A micro servo's gears need a lid that also mounts the servo: two 2 mm screws, 27.8 mm apart, hold it down on a wing around a 12.5 mm wide pocket, in damp air. Heights are from that mounting face, x from mid-length. The output's ball bearing (5 x 8 x 2 mm) sits at x = -5.3, from 7.9 to 9.9 up, and takes 56 N sideways; a 4.8 mm spline passes through it, and a 9.66 mm gear turns below it, up to 7.7. Gear pins of 1 mm end at 9.6 (x = 0.7, about 40 N sideways) and 6.55 (x = 5.95). They carry 8.68 mm gears up to 5.15, and a 3.49 mm pinion on the first reaches 7.8. The horn sweeps from 11.5 up. The case below has locating lips 20.86 x 10.16 mm and 1 mm high, and four 1.2 mm thread-forming screws rise 3.9 mm at x = ±9.9, y = ±4.4. We need 200,000 a year.

The lid has to hold a bearing and two pins in line with seats in another piece, so all of its seats come from one mould core. Glass-filled PBT is stiff and hardly moves in damp. The mould parts at the underside of the ears, which are 2.3 mm thick; the chamber's walls are 0.8 mm at the mouth. The 10 mm room for the output's gear runs right down to the mouth, so that the core draws straight out: if it began at 5.0 up, it would cut 0.08 mm into the two screw bosses beside it, which would stand full below. The 2.8 mm bosses lose that sliver over their whole height, and still leave 0.87 mm round the pilots.

The roof follows what stands under it. A round boss holds the bearing, centred by six crush ribs that are 0.08 mm tight on the diameter, and its 5.0 mm hole passes the spline. A smaller boss covers the pinion and the long pin. The flat roof is 6.4 mm up, but the short pin's hole ends at 6.65, so a dome covers it.

Pin holes are 1.01 mm and slip over the pins. The long one has 0.4 mm to spare at its end, so that the lid closes on the seam and not on the pin. Pilots of 1.0 mm take the screws' threads.

The model, in FreeCAD:

```python
"""Top cover. z = 0 is the underside of the servo's case; the mounting face is at z = 16.8."""

import math
import FreeCAD as App
import Part
from FreeCAD import Vector

CASE_W = 12.0
LOWER_SEAM, UPPER_SEAM, EAR_TOP, SHOULDER, BOSS_TOP = 5.1, 16.8, 19.1, 23.6, 27.6
DRAFT = 0.5
PLAY, END_PLAY, CHAMFER = 0.05, 0.1, 0.3  # round and over what drops into the mouldings, and its lead-in
EDGE_R, ROOT_R = 0.15, 0.25
COVER_W = CASE_W - 2 * (UPPER_SEAM - LOWER_SEAM) * math.tan(math.radians(DRAFT))
EAR_SPAN, EAR_R, MOUNT_PITCH, MOUNT_D, MOUNT_SLOT = 32.5, 0.5, 27.8, 2.2, 1.3
CAP_L, CAP_TOP_L, CAP_R = 22.5, 22.1, 0.3  # at the ears, at the shoulder
RIM_W, RIM_DRAFT, RECESS_Z = 0.55, 20, 23.2
BOSS_D, SMALL_BOSS_D, BOSS_DRAFT = 11.2, 6.0, 4.0  # at their tops
BUTTON_D, BUTTON_H = 2.9, 0.5
DOME_X, DOME_D, DOME_R, DOME_H, DIMPLE_D, DIMPLE_H = 7.0, 6.4, 4.5, 1.1, 2.2, 0.4
CHAMBER_L, CHAMBER_W, CEILING = 20.9, 10.2, 22.3
GEAR_ROOM_D, PINION_ROOM_D, SHAFT_HOLE_D = 10.0, 3.9, 5.0
RING_RELIEF_D, RING_RELIEF_H = 7.2, 0.15  # clears the bearing's inner ring and cage
CRUSH_RIBS, CRUSH_RIB_W, CRUSH = 6, 0.4, 0.08  # centre the bearing in its seat; the crush is on the diameter
PIN_PAD_D, PIN_PAD_Z = 2.4, 22.05  # hangs from the ceiling, round pin B
SCREW_X = 9.9
SCREW_Y = 4.4
PILOT_D = 1.0
PILOT_END = 21.4
SCREW_BOSS_D = 2.8
SCREW_SPOTS = [(sx * SCREW_X, sy * SCREW_Y) for sx in (-1, 1) for sy in (-1, 1)]
MODULE = 0.3
STAGES = [(7, 26, 0.4, -0.6), (7, 28, 0.45, -0.6), (7, 28, 0.45, -0.6), (9, 31, 0.25, -0.4)]  # the pinions are hobbed deep, to clear the wheels' tips
CENTRES = [MODULE * (pinion + wheel) / 2 for pinion, wheel, *_ in STAGES]
OUTPUT_X = -5.3
PIN_A_X = OUTPUT_X + CENTRES[3]
PIN_B_X = PIN_A_X + CENTRES[2]
LEAD_IN = 0.1  # chamfer on gears and bores
PIN_D, PIN_A_Z, PIN_A_L, PIN_B_Z, PIN_B_L = 1.0, 14.4, 12.0, 17.55, 5.8
PIN_A_ROOM = 0.4  # over the long pin, whose length is js14, so that the cover seats on the seam
SLIP = 0.01  # on the diameter, of what slides together without force
BEARING_Z = 24.7
BEARING_D = 8.0
BEARING_W = 2.0


def outline(z, arcs):
    """A closed outline at that height: arcs, as (x, y, radius, start, end), and the lines that join them."""
    curves = [[Vector(x + r * math.cos(a), y + r * math.sin(a), z) for a in (start, (start + end) / 2, end)] for x, y, r, start, end in arcs]
    edges = []
    for curve, following in zip(curves, curves[1:] + curves[:1]):
        edges.append(Part.Arc(*curve).toShape())
        if (following[0] - curve[2]).Length > 1e-6:
            edges.append(Part.LineSegment(curve[2], following[0]).toShape())
    return Part.Wire(edges)


def rounded_rectangle(z, length, width, r, x=0):
    """A rectangle with round corners, centred on (x, 0)."""
    corners = [(1, 1), (-1, 1), (-1, -1), (1, -1)]
    return outline(z, [(x + sx * (length / 2 - r), sy * (width / 2 - r), r, i * math.pi / 2, (i + 1) * math.pi / 2) for i, (sx, sy) in enumerate(corners)])


def turned(profile):
    """A half section, as (radius, z) points, revolved about z."""
    points = [Vector(r, 0, z) for r, z in profile]
    return Part.Face(Part.makePolygon(points + points[:1])).revolve(Vector(0, 0, 0), Vector(0, 0, 1), 360)


def bore(d, depth, mouth=CHAMFER):
    """A hole that runs up from z = 0, with a lead-in at its mouth."""
    return turned([(0, 0), (d / 2 + mouth / 2, 0), (d / 2, mouth), (d / 2, depth), (0, depth)])


def round_edge(shape, edge_r, z, r):
    """Fillets the circular edge of radius edge_r at that height."""
    edges = [e for e in shape.Edges if isinstance(e.Curve, Part.Circle) and abs(e.Curve.Center.z - z) < 1e-5 and abs(e.Curve.Radius - edge_r) < 1e-5]
    return shape.makeFillet(r, edges)


def room_outline(z, length, width, boss_d, r):
    """The inside of a case part, between its four screw bosses."""
    reach = boss_d / 2 + r
    side_x, end_y = length / 2 - r, width / 2 - r
    side_y = SCREW_Y - math.sqrt(reach**2 - (side_x - SCREW_X) ** 2)
    end_x = SCREW_X - math.sqrt(reach**2 - (end_y - SCREW_Y) ** 2)
    a = math.atan2(SCREW_Y - side_y, SCREW_X - side_x)
    b = math.atan2(SCREW_Y - end_y, SCREW_X - end_x)
    corner = [(side_x, side_y, r, 0, a), (SCREW_X, SCREW_Y, boss_d / 2, a + math.pi, b + math.pi), (end_x, end_y, r, b, math.pi / 2)]
    half = corner + [(-x, y, rad, math.pi - end, math.pi - start) for x, y, rad, start, end in reversed(corner)]
    return outline(z, half + [(-x, -y, rad, start + math.pi, end + math.pi) for x, y, rad, start, end in half])


def cap_outline(z):
    """The gear cap's outline at that height: its ends lean in more than its sides."""
    length = CAP_L + (CAP_TOP_L - CAP_L) * (z - EAR_TOP) / (SHOULDER - EAR_TOP)
    return rounded_rectangle(z, length, COVER_W - 2 * (z - UPPER_SEAM) * math.tan(math.radians(DRAFT)), CAP_R)


def boss(x, top_d, draft):
    """A drafted boss that stands in the recess, with a blend at its foot."""
    foot_r = top_d / 2 + (BOSS_TOP - RECESS_Z) * math.tan(math.radians(draft))
    part = turned([(0, CEILING), (foot_r + 2 * ROOT_R, CEILING), (foot_r + 2 * ROOT_R, RECESS_Z), (foot_r, RECESS_Z), (top_d / 2, BOSS_TOP), (0, BOSS_TOP)])
    part = round_edge(part, foot_r, RECESS_Z, ROOT_R)
    part = round_edge(part, top_d / 2, BOSS_TOP, EDGE_R)
    return part.translated(Vector(x, 0, 0))


def bulge(start, end, r):
    """The short arc of that radius in the XZ plane, bulging to the right of its way."""
    chord = end - start
    sagitta = r - math.sqrt(r**2 - (chord.Length / 2) ** 2)
    middle = (start + end) * 0.5 + Vector(chord.z, 0, -chord.x) * (sagitta / chord.Length)
    return Part.Arc(start, middle, end).toShape()


recess_l, recess_w = CAP_TOP_L / 2 - RIM_W - OUTPUT_X, COVER_W - 2 * (RIM_W + (SHOULDER - UPPER_SEAM) * math.tan(math.radians(DRAFT)))
envelope = Part.makeLoft([cap_outline(z) for z in (EAR_TOP, BOSS_TOP + BUTTON_H)], True, True)
bosses = [boss(OUTPUT_X, BOSS_D, BOSS_DRAFT), boss(PIN_A_X, SMALL_BOSS_D, BOSS_DRAFT / 2)]

# ears and gear cap, blended into each other, with their edges rounded
foot = EAR_SPAN + 2 * EAR_R
points = [Vector(way * x / 2, -CASE_W, z) for way in (1, -1) for x, z in [(foot, UPPER_SEAM), (foot, EAR_TOP), (CAP_L, EAR_TOP), (CAP_TOP_L, SHOULDER)][::way]]
side = Part.Face(Part.makePolygon(points + points[:1])).extrude(Vector(0, 2 * CASE_W, 0))
side = side.makeFillet(ROOT_R, [e for e in side.Edges if abs(e.CenterOfMass.z - EAR_TOP) < 1e-5 and abs(abs(e.CenterOfMass.x) - CAP_L / 2) < 1e-5 and abs(e.CenterOfMass.y) < 1e-5])
lean = (SHOULDER - UPPER_SEAM) * math.tan(math.radians(DRAFT))
block = Part.makeLoft([
    rounded_rectangle(UPPER_SEAM, EAR_SPAN, COVER_W, EAR_R),
    rounded_rectangle(SHOULDER, EAR_SPAN - 2 * lean, COVER_W - 2 * lean, EAR_R - lean),
], True, True)
cover = side.common(block).removeSplitter()
edges = []
for e in cover.Edges:
    c = e.CenterOfMass
    if c.z > EAR_TOP - PLAY and (abs(c.y) > PLAY or c.z > SHOULDER - PLAY or abs(c.x) > MOUNT_PITCH / 2):
        edges.append(e)
cover = cover.makeFillet(EDGE_R, edges)
slot_l = EAR_SPAN - MOUNT_PITCH
for way in (-1, 1):
    hole = Part.makeCylinder(MOUNT_D / 2, EAR_TOP - UPPER_SEAM, Vector(way * MOUNT_PITCH / 2, 0, UPPER_SEAM))
    slot = Part.makeBox(slot_l, MOUNT_SLOT, EAR_TOP - UPPER_SEAM, Vector(way * EAR_SPAN / 2 - slot_l / 2, -MOUNT_SLOT / 2, UPPER_SEAM))
    cover = cover.cut(hole.fuse(slot).removeSplitter())

# rimmed recess at the motor end
lean = (SHOULDER - RECESS_Z) * math.tan(math.radians(RIM_DRAFT))
recess_x = OUTPUT_X + recess_l / 2
recess = Part.makeLoft([
    rounded_rectangle(RECESS_Z, recess_l, recess_w, ROOT_R, recess_x),
    rounded_rectangle(SHOULDER, recess_l + 2 * lean, recess_w + 2 * lean, ROOT_R + lean, recess_x),
], True, True)
cover = cover.cut(recess)

# round boss over the output gear and small boss over pin A, flush with the cap's faces; button
cover = cover.fuse(bosses[0].fuse(bosses[1]).removeSplitter().common(envelope)).removeSplitter()
button = Part.makeCylinder(BUTTON_D / 2, BUTTON_H, Vector(PIN_A_X, 0, BOSS_TOP))
button = round_edge(button, BUTTON_D / 2, BOSS_TOP + BUTTON_H, BUTTON_H - PLAY)
cover = cover.fuse(button).removeSplitter()

# dome over pin B, with its dimple
centre, rim = Vector(0, 0, 0), Vector(DOME_D / 2, 0, 0)
crown, dip = Vector(DIMPLE_D / 2, 0, DOME_H), Vector(0, 0, DOME_H - DIMPLE_H)
dimple_r = ((DIMPLE_D / 2) ** 2 + DIMPLE_H**2) / (2 * DIMPLE_H)
profile = Part.Wire([
    Part.LineSegment(dip, centre).toShape(),
    Part.LineSegment(centre, rim).toShape(),
    bulge(rim, crown, DOME_R),
    bulge(dip, crown, dimple_r),
])
dome = Part.Face(profile).revolve(Vector(0, 0, 0), Vector(0, 0, 1), 360)
cover = cover.fuse(dome.translated(Vector(DOME_X, 0, RECESS_Z))).removeSplitter()

# gear chamber
lean = (CEILING - UPPER_SEAM) * math.tan(math.radians(DRAFT))
chamber = Part.makeLoft([
    room_outline(UPPER_SEAM, CHAMBER_L, CHAMBER_W, SCREW_BOSS_D, 2 * ROOT_R),
    room_outline(CEILING, CHAMBER_L - 2 * lean, CHAMBER_W - 2 * lean, SCREW_BOSS_D + 2 * lean, 2 * ROOT_R - lean),
], True, True)
chamber = chamber.makeFillet(ROOT_R, [e for e in chamber.Edges if abs(e.CenterOfMass.z - CEILING) < 1e-5])
cover = cover.cut(chamber)

# rooms for the output gear and the pinion, from the mouth up, so that the core draws out past the screw bosses
for x, d in ((OUTPUT_X, GEAR_ROOM_D), (PIN_A_X, PINION_ROOM_D)):
    room = Part.makeCylinder(d / 2, BEARING_Z - UPPER_SEAM, Vector(x, 0, UPPER_SEAM))
    cover = cover.cut(round_edge(room, d / 2, BEARING_Z, EDGE_R))
pad = Part.makeCylinder(PIN_PAD_D / 2, CEILING - PIN_PAD_Z, Vector(PIN_B_X, 0, PIN_PAD_Z))
cover = cover.fuse(pad).removeSplitter()

# bearing seat, shaft hole, pin holes and the screws' pilots
seat = Vector(OUTPUT_X, 0, BEARING_Z)
cover = cover.cut(bore(BEARING_D - CRUSH, BEARING_W).translated(seat))
cover = cover.cut(Part.makeCylinder(RING_RELIEF_D / 2, BEARING_W + RING_RELIEF_H, seat))
cover = cover.cut(Part.makeCylinder(SHAFT_HOLE_D / 2, BOSS_TOP - BEARING_Z, seat))
relief = Part.makeCylinder(BEARING_D / 2 + PLAY, BEARING_W)
rib = Part.makeBox(CRUSH_RIB_W, CRUSH_RIB_W, BEARING_W, Vector(BEARING_D / 2 - CRUSH_RIB_W / 2, -CRUSH_RIB_W / 2, 0))
for i in range(CRUSH_RIBS):
    relief = relief.cut(rib.rotated(Vector(0, 0, 0), Vector(0, 0, 1), i * 360 / CRUSH_RIBS))
cover = cover.cut(relief.translated(seat))
for x, mouth, top in ((PIN_A_X, BEARING_Z, PIN_A_Z + PIN_A_L + PIN_A_ROOM), (PIN_B_X, PIN_PAD_Z, PIN_B_Z + PIN_B_L + END_PLAY)):
    cover = cover.cut(bore(PIN_D + SLIP, top - mouth, 2 * LEAD_IN).translated(Vector(x, 0, mouth)))
for x, y in SCREW_SPOTS:
    cover = cover.cut(bore(PILOT_D, PILOT_END - UPPER_SEAM).translated(Vector(x, y, UPPER_SEAM)))

result = cover.removeSplitter()
Part.show(result)
```
